- Part of the drive that raises and sinks a lapping machine's ring gear: it carries a small pinion above the deck and is turned by a worm gearbox below it.
- Datum: the deck's upper face, heights in mm.
- Gearbox: hollow hub, bore 18 with a 6 mm keyway, from -152.3 to -74.3, open below.
- Bush in the deck: bore 25, from -25 to 0.
- Pinion: bore 16 with a 5 mm keyway, from 40 to 97. Its teeth mesh round height 80, on a pitch radius of 75.
- Order: gearbox and bush are in place before the shaft, which comes in from above; the pinion follows.
- Motion: 27 rpm, about ten turns for a full lift, both ways.
- Torque: the lift nut takes 100 N m at worst, through 100:50 teeth, so 50 N m.
- No slurry reaches it. Yearly need: 60.

The three bores give the steps: 18 mm in the gearbox, 25 mm through the bush, 16 mm for the pinion. The shaft can go in from above with its lower key already fitted, because its corners stay within a circle of 24 mm and pass the 25 mm bush.

The 25 mm part rests with its lower shoulder on the gearbox's hub and carries the pinion on its upper one, so it sets both heights without spacers. An M6 thread in the lower end takes a screw and washer. The end stops 1 mm inside the hub, so the screw pulls the shoulder tight.

The pinion's side force is 50 / (0.075 × cos 20°) = 709 N, as its teeth have a pressure angle of 20°. Its teeth stand well above the bush, so the bush bears nearly twice as much.

The weakest section is the 13 mm left under the pinion's keyseat: 16 × 50,000 / (π × 13³) = 116 MPa in shear, about 60 % of what C45 bears before it yields. The shaft is turned against the tailstock and ground on its seats.

CAD program (FreeCAD, mm):

```python
"""Lift shaft, upright as fitted; z = 0 is its lower end, 151.25 below the deck's upper face."""

import FreeCAD as App
import Part
from FreeCAD import Vector

PLATE_32 = 31.75
SLIP_FIT = 0.025  # g6 in the H7 bore of a keyed hub
KEY_FIT = 0.02  # N9 across a keyseat
DECK_TOP = 600
DECK_Z = DECK_TOP - PLATE_32
HOUSING_FLANGE_TOP = 630
NUT_H = 65
LIFT_PINION_Z = 640
PINION_LAP = 2
LIFT_PINION_BORE = 16
LIFT_BUSH = (25, 32, 25)
LIFT_SPACER_H = 45
WORM_040 = dict(centres=40, foot=50, top=71.5, long=100, wide=71, hub=78, bore=18, side=36.5, spigot=60, circle=75, thread=6, reach=70)
KEYS = {11: (4, 4, 2.5), 16: (5, 5, 3), 18: (6, 6, 3.5), 24: (8, 7, 4), 28: (8, 7, 4), 35: (10, 8, 5), 40: (12, 8, 5), 42: (12, 8, 5), 58: (12, 8, 5), 95: (20, 12, 7.5)}  # by shaft diameter: key's width and height, depth of its seat in the shaft; to DIN 6885 up to 42


def keyseat(d, middle, long):
    """The cutter for a round-ended keyseat on the +x side of a shaft."""
    wide, high, sunk = KEYS[d]
    r = (wide - KEY_FIT) / 2
    x = d / 2 - sunk
    low, top = middle - long / 2 + r, middle + long / 2 - r
    edges = [
        Part.Arc(Vector(x, -r, low), Vector(x, 0, low - r), Vector(x, r, low)).toShape(),
        Part.LineSegment(Vector(x, r, low), Vector(x, r, top)).toShape(),
        Part.Arc(Vector(x, r, top), Vector(x, 0, top + r), Vector(x, -r, top)).toShape(),
        Part.LineSegment(Vector(x, -r, top), Vector(x, -r, low)).toShape(),
    ]
    return Part.Face(Part.Wire(edges)).extrude(Vector(high, 0, 0))


LIFT_AXIS_Z = DECK_Z - LIFT_SPACER_H - WORM_040["side"]
LIFT_SHAFT_Z = LIFT_AXIS_Z - WORM_040["hub"] / 2 + 1

# Shaft with chamfered ends
edge = 1
worm_r = (WORM_040["bore"] - SLIP_FIT) / 2
bush_r = (LIFT_BUSH[0] - 0.05) / 2
pinion_r = (LIFT_PINION_BORE - SLIP_FIT) / 2
worm_top = LIFT_AXIS_Z + WORM_040["hub"] / 2 - LIFT_SHAFT_Z
bush_top = LIFT_PINION_Z - LIFT_SHAFT_Z
shaft_top = HOUSING_FLANGE_TOP + NUT_H + PINION_LAP - LIFT_SHAFT_Z

shaft = Part.makeCone(worm_r - edge, worm_r, edge).multiFuse([
    Part.makeCylinder(worm_r, worm_top - edge, Vector(0, 0, edge)),
    Part.makeCylinder(bush_r, bush_top - worm_top, Vector(0, 0, worm_top)),
    Part.makeCylinder(pinion_r, shaft_top - edge - bush_top, Vector(0, 0, bush_top)),
    Part.makeCone(pinion_r, pinion_r - edge, edge, Vector(0, 0, shaft_top - edge)),
]).removeSplitter()

# Keyseats for the worm gear and the pinion
shaft = shaft.cut(keyseat(WORM_040["bore"], LIFT_AXIS_Z - LIFT_SHAFT_Z, 40))
shaft = shaft.cut(keyseat(LIFT_PINION_BORE, 678 - LIFT_SHAFT_Z, 25))

# Hole in the lower end
shaft = shaft.cut(Part.makeCylinder(6 / 2, 16))

result = shaft
Part.show(result)
```
